Three nested shafts run through a robot's forearm. This one is the middle shaft, and it drives the wrist's tilt.

Datum: the shoulder in the rear gear wheel that the shaft butts against; forwards is positive.

- Rear wheel: 27.98 mm bore from 0 to 27 mm, key 5 x 5 x 16 mm centred at 15 mm.
- Front hub: involute spline, module 1, 26 teeth, pressure angle 20 degrees, from 814 to 854 mm. Leave 2 mm of end float.
- Outer shaft round it: 31.75 mm bore, from 28 to 767 mm.
- Inner shaft: 15 mm, ground to 14.95 mm from 827 mm on. It turns at up to 1,550 rpm and needs steadying near the front by a sintered bush, 20 mm outside and 15 mm long.
- Torque: 44 N m at peak; speed 1,540 rpm.
- The wrist pulls off forwards for repair.
- Grease inside; 400 a year.

The room between the neighbours is a ring from 15 to 31.75 mm. Tube of 28 mm outside and 19.05 mm inside leaves about 2 mm of air on both sides. Starting from tube also avoids drilling an 852 mm deep hole. The ends are turned, the key seat milled, the spline hobbed and hardened, and the outside ground.

At the rear the shaft is pressed in 0.02 mm tight and keyed. The seat is 3 mm deep and leaves about 1.5 mm of wall, so a taller key would not do. At the front a 42 mm spline slides in its hub, which gives the float and lets the wrist come away.

Behind the spline a 15 mm long groove lets the hob run out. At 23.25 mm it is the thinnest plain section: 44 N m / 1,355 mm³ = 32 MPa in shear, low for 42CrMo4.

The front end is bored to 20 mm, 15 mm deep, for the inner shaft's bush.

The model, in build123d:

```python
"""J5 shaft, the middle one of the three. It lies along z, forwards positive; the brief's datum is at z = 178."""

import math
from collections import namedtuple
from functools import cache
from build123d import *

CENTRE = (0, 0)
LEAD_IN = 0.5
Key = namedtuple("Key", "w h sunk length")  # DIN 6885 A
KEY_5 = Key(5, 5, 3, 16)
Ring = namedtuple("Ring", "code bore outer width")  # bearings and seals
SHAFT_BUSH = Ring("sintered", 15, 20, 15)
BACKLASH = 0.04
Spline = namedtuple("Spline", "module teeth")  # involute, 20 degrees, centred on the flanks
SPLINE_L = 42
SPLINE_PLAY = 0.02
HOB_RELIEF = 15  # the groove that the hob runs out in
Shaft = namedtuple("Shaft", "d bore start end key key_at spline relief_r")
J5_SHAFT = Shaft(28, 19.05, 178, 1030, KEY_5, 193, Spline(1, 26), 0.4)


def spot(axis, at, point):
    """The point (u, v) of a plane across an axis."""
    u, v = point
    return {"X": (at, u, v), "Y": (u, at, v), "Z": (u, v, at)}[axis]


def across(axis, at):
    return {"X": Plane.YZ.offset(at), "Y": Plane.XZ.offset(-at), "Z": Plane.XY.offset(at)}[axis]


def polar(r, angle, centre=CENTRE):
    return centre[0] + r * math.cos(math.radians(angle)), centre[1] + r * math.sin(math.radians(angle))


def outline(corners):
    """A polygon of corners (u, v) or (u, v, radius)."""
    points = [c[:2] for c in corners]
    if sum(a[0] * b[1] - b[0] * a[1] for a, b in zip(points, points[1:] + points[:1])) < 0:
        points.reverse()
    with BuildSketch() as sketch:
        Polygon(*points, align=None)
        for u, v, radius in (c for c in corners if len(c) == 3 and c[2]):
            fillet(sketch.vertices().sort_by_distance((u, v, 0))[0], radius)
    return sketch.sketch


def oblong(u0, u1, v0, v1, radius=0):
    return outline([(u0, v0, radius), (u1, v0, radius), (u1, v1, radius), (u0, v1, radius)])


def discs(d, *centres):
    with BuildSketch() as sketch:
        with Locations(*(centres or [CENTRE])):
            Circle(d / 2)
    return sketch.sketch


def slots(length, width, *centres, turn=0):
    with BuildSketch() as sketch:
        with Locations(*(centres or [CENTRE])):
            SlotOverall(length, width, rotation=turn)
    return sketch.sketch


def pad(sketch, axis, start, end, draft=0, mode=Mode.ADD):
    """Extrudes a sketch along an axis; with draft it narrows toward the end."""
    way = Vector(spot(axis, 1 if end > start else -1, CENTRE))
    faces = [face if face.normal_at().dot(way) > 0 else -face for face in (across(axis, start) * sketch).faces()]
    extrude(faces, abs(end - start), dir=way, taper=draft, mode=mode)


def cut(sketch, axis, start, end, draft=0):
    pad(sketch, axis, start, end, draft, Mode.SUBTRACT)


def turned(axis, profile, centre=CENTRE, mode=Mode.ADD):
    """Revolves a profile of (diameter, place along the axis), closed to the axis at both ends."""
    points = [(profile[0][1], 0), *[(at, d / 2) for d, at in profile], (profile[-1][1], 0)]
    origin, way = spot(axis, 0, centre), Vector(spot(axis, 1, CENTRE))
    plane = Plane(origin, way, way.cross(Vector(spot(axis, 0, (-1, 0)))))
    revolve((plane * outline(points)).faces(), Axis(origin, way), mode=mode)


def steps(start, *lands, lead=LEAD_IN):
    """The profile of a stepped shaft, from lands (diameter, end), with a chamfer at both ends."""
    profile, at = [], start
    for d, end in lands:
        profile += [(d, at), (d, end)]
        at = end
    run = math.copysign(lead, at - start)
    (first, _), (last, _) = profile[0], profile[-1]
    return [(first - 2 * lead, start), (first, start + run), *profile[1:-1], (last, at - run), (last - 2 * lead, at)] if lead else profile


def bore(axis, mouth, *lands, centre=CENTRE, lead=LEAD_IN):
    """A stepped bore, from lands (diameter, end), with a lead-in at its mouth."""
    (d, end), profile = lands[0], steps(mouth, *lands, lead=0)
    mouth_edge = [(d + 2 * lead, mouth), (d, mouth + math.copysign(lead, end - mouth))] if lead else profile[:1]
    turned(axis, mouth_edge + profile[1:], centre, Mode.SUBTRACT)


def keyseat(d, key, at):
    """The key's seat in a shaft about z, toward +x."""
    cut(slots(key.length, key.w, (0, at), turn=90), "X", d / 2 - key.sunk, d)


def tooth_angle(module, teeth, r, backlash=BACKLASH):
    """Half the angle that a 20 degree involute tooth takes at radius r."""
    pitch_r, pressure = module * teeth / 2, math.radians(20)
    roll = math.acos(min(1, pitch_r * math.cos(pressure) / r))
    return math.degrees((math.pi * module / 2 - backlash) / (2 * pitch_r) + math.tan(pressure) - pressure - math.tan(roll) + roll)


@cache
def gear_outline(module, teeth, backlash=BACKLASH, dedendum=1.25, addendum=1):
    pitch_r, step = module * teeth / 2, 360 / teeth
    root, tip = pitch_r - dedendum * module, pitch_r + addendum * module
    foot = max(root, pitch_r * math.cos(math.radians(20)))
    radii = [root] * (foot > root) + [foot + (tip - foot) * share for share in (0, 0.45, 1)]
    rise, fall = ([polar(r, side * tooth_angle(module, teeth, r, backlash)) for r in radii] for side in (-1, 1))
    with BuildLine() as tooth:
        for flank in (rise, fall):
            ThreePointArc(*flank[-3:])
            if foot > root:
                Line(*flank[:2])
        RadiusArc(rise[-1], fall[-1], -tip)
        Line(fall[0], polar(root, step - tooth_angle(module, teeth, root, backlash)))
    return Face(Wire([Rot(0, 0, k * step) * edge for k in range(teeth) for edge in tooth.edges()]))


def relief_d(spline):
    return spline.module * (spline.teeth - 2.75)


def spline_end(spline, start, end, play=SPLINE_PLAY):
    """The gaps of a spline on a shaft about z."""
    cut(discs(spline.module * (spline.teeth + 4)) - gear_outline(*spline, play, addendum=1.2), "Z", start, end)


def drive_shaft(shaft):
    with BuildPart() as part:
        turned("Z", steps(shaft.start, (shaft.d, shaft.end), lead=1))
        if shaft.bore:
            cut(discs(shaft.bore), "Z", shaft.start, shaft.end)
        keyseat(shaft.d, shaft.key, shaft.key_at)
        with BuildSketch(Plane.XZ):
            add(oblong(relief_d(shaft.spline) / 2, shaft.d, shaft.end - SPLINE_L - HOB_RELIEF, shaft.end - SPLINE_L, shaft.relief_r))
        revolve(axis=Axis.Z, mode=Mode.SUBTRACT)
        spline_end(shaft.spline, shaft.end - SPLINE_L - shaft.relief_r, shaft.end)
    return part.part


with BuildPart() as part:  # its bush steadies the inner shaft, which then whirls at 2500 rpm and runs at 1550
    add(drive_shaft(J5_SHAFT))
    bore("Z", J5_SHAFT.end, (SHAFT_BUSH.outer, J5_SHAFT.end - SHAFT_BUSH.width))

result = part.part
```
